Forty of these are needed a year. The part is the inner wall of a water jacket: a hot furnace in vacuum on the inside, cooling water on the outside.

Positions run forward from the shoulder it stands on.

- Rear: a shoulder 52 mm outside, with a pilot 50.3 mm in diameter and 1 mm high. This joint is reached from outside.
- Front: a ring of 51.7 mm bore reaches from 171 to 179 mm, with a 0.6 mm chamfer at its front edge. It is pushed on last and located by another tube, so its place varies by a few tenths. This joint is reached from the front.
- Inside: the furnace is 46.6 mm across and slides in from the front.
- Outside: a 3 mm dip tube stands at 28 mm radius.
- Load: water at 6 bar against vacuum, 7 bar in all, pressing inward.
- Heat: up to 565 W into the wall.
- Bakeout at 250 °C; leakage below 1e-9 mbar l/s.

Pressure from outside tries to buckle this tube, so stiffness sets the wall. It is 52 mm outside and 50 mm inside. As a long tube it would collapse at 53,000 MPa × (1/25.5)³ = 3.2 MPa, 4.6 times the 0.7 MPa load. The furnace keeps 1.7 mm of space all round, and the dip tube 0.5 mm.

The material is 316L, which welds tight and bears water. It conducts heat poorly, but across 1 mm that matters little: 565 W over 0.028 m² is 20 kW/m², or about 1.3 K.

Stock tube is faced to 178.4 mm and its ends are turned to fit. The rear is bored 50.4 mm for 1.5 mm, so it drops over the pilot and seats on the shoulder. The front 8 mm is turned to 51.6 mm, and the ring slides over it. The step stops 0.6 mm short of the ring, which takes up differences in length, and the tube's end lies at the foot of the ring's chamfer, where the weld goes.

The model, in CadQuery:

```python
"""Inner tube."""

import cadquery as cq

MOUTH_Z = 326
SHROUD_L = 190
SHROUD_BORE = 50
JACKET_WALL = 1  # the water presses the inner tube from outside
INNER_D = SHROUD_BORE + 2 * JACKET_WALL
INNER_FIT = 50.4
NOSE_D = 51.6
FIT_RUNOUT = 0.5
REAR_Z = MOUTH_Z - SHROUD_L
REAR_T = 5
BOSS_H = 2
WELD_NECK_H = 4
PILOT_H = 1
MOUTH_T, MOUTH_CHAMFER = 2, 0.6
MOUTH_SPIGOT = 6
JACKET_Z = REAR_Z + REAR_T
INNER_Z = JACKET_Z + BOSS_H + WELD_NECK_H
INNER_L, NOSE_L = MOUTH_Z - MOUTH_CHAMFER - INNER_Z, MOUTH_T + MOUTH_SPIGOT

tube = (
    cq.Workplane("XY")
    .circle(INNER_D / 2)
    .extrude(INNER_L - NOSE_L)
    .faces(">Z")
    .workplane()
    .circle(NOSE_D / 2)
    .extrude(NOSE_L)
    .faces(">Z")
    .workplane()
    .hole(SHROUD_BORE)
    .faces("<Z")
    .workplane()
    .hole(INNER_FIT, PILOT_H + FIT_RUNOUT)
)

result = tube
```
